- Closes the top of a lamp's water tank and carries the fittings there.
- Datum: the top of the tank wall, a tube 70 mm outside with 1 mm wall.
- A valve boss 13 mm across passes through on the axis. Its top is 15.3 mm above the datum, and about 5 mm must stand free.
- The filler neck has a 14.9 mm spigot and a 17 mm shoulder. Its axis tilts 18° and crosses the lamp's axis 65 mm below the datum; the shoulder sits 74.6 mm from that crossing.
- Two 3.5 mm wire ears land 29.7 mm from the axis, 3.9 mm above the datum, each aimed at the same crossing. Lower down, 3 mm below the datum, they pass 36.1 mm from the axis.
- Load: 10 kPa if gas backs up and the vent is blocked.
- Wet, often knocked. 200 a year, without press dies.

The neck and both ears point at one spot on the axis, so a dome of 75 mm radius about that spot meets them all squarely. A flat about 15 mm across at the top gives the boss a level seat for its solder. It lies 9.6 mm above the datum, which leaves 5.7 mm of boss free.

The lid is spun from 0.8 mm C260 brass over a former, with a 2.4 mm outside corner radius. The filler hole is then drilled at its angle in a jig.

The skirt laps the wall by 3 mm with 0.3 mm of play for solder. At 10 kPa the lap carries 38 N over 660 mm², or 0.06 MPa, so a longer skirt is not needed. Its outside radius is 35.95 mm, just inside the ears.

CAD program (CadQuery, mm):

```python
"""Lid. A dome about the origin, flat under the boss, with a skirt that laps the wall."""

import math

import cadquery as cq

sheet = 0.8  # spun shells
spin_r = 3 * sheet  # outside radius of a spun corner
raw_play = 0.3  # on the diameter of a soldered joint where one side is spun, laser-cut or the bore of a tube
tank_d = 70
dome_r, dome_apex, lid_top, skirt_z = 75, 211.2, 210.8, 198.2  # heights from the lamp's foot, where the tank wall ends at 201.2
filler_tilt = 18
filler_hole = 15
neck_spigot = 3.5
boss_d = 13
dome_z = dome_apex - dome_r  # centre of the dome's sphere

skirt_r, top, low = (tank_d + raw_play) / 2 + sheet, lid_top - dome_z, skirt_z - dome_z


def dome(inset):
    """The solid dome with its skirt, top and spun corner set in by inset."""
    r, side, flat, corner = dome_r - inset, skirt_r - inset, top - inset, spin_r - inset
    corner_x = side - corner
    corner_z = math.sqrt((r - corner) ** 2 - corner_x**2)
    k = r / (r - corner)  # from the corner's centre out to the sphere
    return (
        cq.Workplane("XZ")
        .moveTo(0, low)
        .lineTo(side, low)
        .lineTo(side, corner_z)
        .tangentArcPoint((corner_x * k, corner_z * k), relative=False)
        .tangentArcPoint((math.sqrt(r**2 - flat**2), flat), relative=False)
        .lineTo(0, flat)
        .close()
        .revolve(360, (0, 0), (0, 1))
    )


filler = (
    cq.Workplane("XY")
    .workplane(offset=dome_r - neck_spigot)
    .circle(filler_hole / 2)
    .extrude(neck_spigot)
    .rotate((0, 0, 0), (0, 1, 0), -filler_tilt)
)

lid = (
    dome(0)
    .cut(dome(sheet))
    .faces(">Z")
    .workplane(origin=(0, 0, 0))
    .hole(boss_d + raw_play)
    .cut(filler)
)

result = lid
```
